Design the pinion on the motor shaft of a micro servo. Heights are from the motor's front face. The shaft's end is 0.8 in diameter, with a flat 0.28 from the axis, between 0.4 and 1.3 high. Below it is a 1.0 shoulder, and round that a nose 2.9 across and 0.3 high. The case closes above at 1.4, and the hole round the pinion is 2.9 across.

It drives a wheel of 49 teeth, module 0.15, 20° pressure angle, profile shift -0.4, addendum 1 module, whose axis is 4.425 away. The wheel's teeth lie between 0.7 and 1.3. Total backlash is 0.05.

It runs at up to 40,000 rpm and carries 3.2 mN m at peak, in both directions, in grease. It must stay on for the motor's life; nobody will replace it. Quantity: 15,000 a year.

The centre distance fixes the teeth: 2 × 4.425 / 0.15 - 49 = 10. Ten teeth at 20° would be undercut without a shift of about (17 - 10) / 17 = 0.41, so they are shifted by 0.4, which matches the wheel. The tip is then 1.89 across and passes through the 2.9 hole.

The peak tooth force is only 3.2 / 0.75 = 4.3 N, but the speed is high, so the steel is case-hardened. The part is 0.9 long and moulded from steel powder, since its shape is small and the same all along. The bore is sized by a punch after sintering.

A D bore carries the torque on the shaft's flat. It has 0.01 a side, which is room for retaining compound, and leaves 0.21 of rim under the teeth. A press fit would strain that rim. The upper tips have a small chamfer to lead the wheel in.

The part in FreeCAD (millimetres):

```python
"""Motor pinion. Its lower end lies on z = 0, which is 0.4 above the motor's front face. With stock, which is left a side in the bore, it is the blank."""

import math
import FreeCAD as App
import Part
from FreeCAD import Vector

STAGES = [(0.15, 10, 49, 0.4, 1, 0.05), (0.15, 15, 57, 0.3, 0.9, 0.04), (0.2, 11, 43, 0.4, 0.8, 0.02), (0.3, 10, 32, 0.4, 0.8, 0.01)]
PRESSURE_ANGLE = 20
PINION_ADDENDUM = 0.9
TIP_CLEARANCE = 0.25
ROOT_ROUND = 0.4
PINION_L, PINION_PLAY = 0.9, 0.01  # a side, for the retaining compound in its D bore
SHAFT_END_D, SHAFT_FLAT = 0.8, 0.28  # the stepped, flatted end that carries the pinion


def polar(radius, degrees):
    return Vector(radius * math.cos(math.radians(degrees)), radius * math.sin(math.radians(degrees)), 0)


def tip_radius(module, teeth, shift, addendum):
    return module * (teeth / 2 + shift + addendum)


def gear_sketch(module, teeth, shift, addendum, dedendum, backlash, turn=0):
    """Involute spur teeth, one of them centred on the angle turn. Each flank runs into the root by a round, without a corner."""
    alpha, pitch, round_r = math.radians(PRESSURE_ANGLE), 360 / teeth, ROOT_ROUND * module
    base, tip, root = module * teeth / 2 * math.cos(alpha), tip_radius(module, teeth, shift, addendum), module * (teeth / 2 + shift - dedendum)
    base_half = (math.pi / 2 + 2 * shift * math.tan(alpha) - backlash / 2 / module) / teeth + math.tan(alpha) - alpha

    def involute(roll):
        """Radius and half the tooth's angle, where so much has rolled off the base circle."""
        return math.hypot(base, roll), math.degrees(base_half - roll / base + math.atan(roll / base))

    centre_roll, tip_roll = (math.sqrt(max(r**2 - base**2, 0)) for r in (root + round_r, tip))
    start = max(centre_roll - round_r, 0)
    flank = [involute(start + (tip_roll - start) * share) for share in (0, 0.35, 0.55, 0.8, 1)]
    if start:
        foot, root_half = flank[0], involute(centre_roll)[1] + math.degrees(round_r / base)
    else:  # radial under the base circle
        foot, root_half = (math.sqrt(root**2 + 2 * root * round_r), flank[0][1]), flank[0][1] + math.degrees(math.asin(round_r / (root + round_r)))
    tooth = []
    for side in (-1, 1):
        root_end, foot_end = polar(root, side * root_half), polar(foot[0], side * foot[1])
        centre = polar(root + round_r, side * root_half)
        middle = centre + ((root_end + foot_end) * 0.5 - centre).normalize() * round_r
        tooth.append(Part.Arc(root_end, middle, foot_end).toShape())
        if not start:
            tooth.append(Part.makeLine(foot_end, polar(flank[0][0], side * flank[0][1])))
        for arc in (flank[:3], flank[2:]):
            tooth.append(Part.Arc(*[polar(r, side * half) for r, half in arc]).toShape())
    tooth.append(Part.makeLine(polar(tip, -flank[-1][1]), polar(tip, flank[-1][1])))
    tooth.append(Part.makeLine(polar(root, root_half), polar(root, pitch - root_half)))
    edges = [edge.rotated(Vector(0, 0, 0), Vector(0, 0, 1), turn + k * pitch) for k in range(teeth) for edge in tooth]
    return Part.Face(Part.Wire(Part.sortEdges(edges)[0]))


def pinion_sketch(stage):
    """Turned to mesh with its wheel, which lies along x."""
    module, teeth, wheel, shift, addendum, backlash = STAGES[stage]
    return gear_sketch(module, teeth, shift, PINION_ADDENDUM, addendum + TIP_CLEARANCE, backlash, 0 if wheel % 2 else 180 / teeth)


def flatted_sketch(diameter, flat, play=0):
    """A shaft's D section; flat is measured from the axis."""
    radius, x = diameter / 2 + play, flat + play
    y = math.sqrt(radius**2 - x**2)
    arc = Part.Arc(Vector(x, y, 0), Vector(-radius, 0, 0), Vector(x, -y, 0)).toShape()
    return Part.Face(Part.Wire([arc, Part.makeLine(Vector(x, -y, 0), Vector(x, y, 0))]))


def lead_in_ring(radius, z, size):
    """What a 45 degree chamfer takes off the tips of teeth that end at z."""
    # drawn along y, where the seam falls between two teeth
    corners = [Vector(0, radius - 2 * size, z + size), Vector(0, radius + size, z - 2 * size), Vector(0, radius + size, z + size)]
    profile = Part.Face(Part.makePolygon(corners + corners[:1]))
    return profile.revolve(Vector(0, 0, 0), Vector(0, 0, 1), 360)


def pinion_lead_in(stage, z):
    module, teeth, _, shift, *_ = STAGES[stage]
    return lead_in_ring(tip_radius(module, teeth, shift, PINION_ADDENDUM), z, module / 2)


stock = 0

pinion = pinion_sketch(0).extrude(Vector(0, 0, PINION_L))
pinion = pinion.cut(pinion_lead_in(0, PINION_L))
pinion = pinion.cut(flatted_sketch(SHAFT_END_D, SHAFT_FLAT, PINION_PLAY - stock).extrude(Vector(0, 0, PINION_L)))

result = pinion
Part.show(result)
```
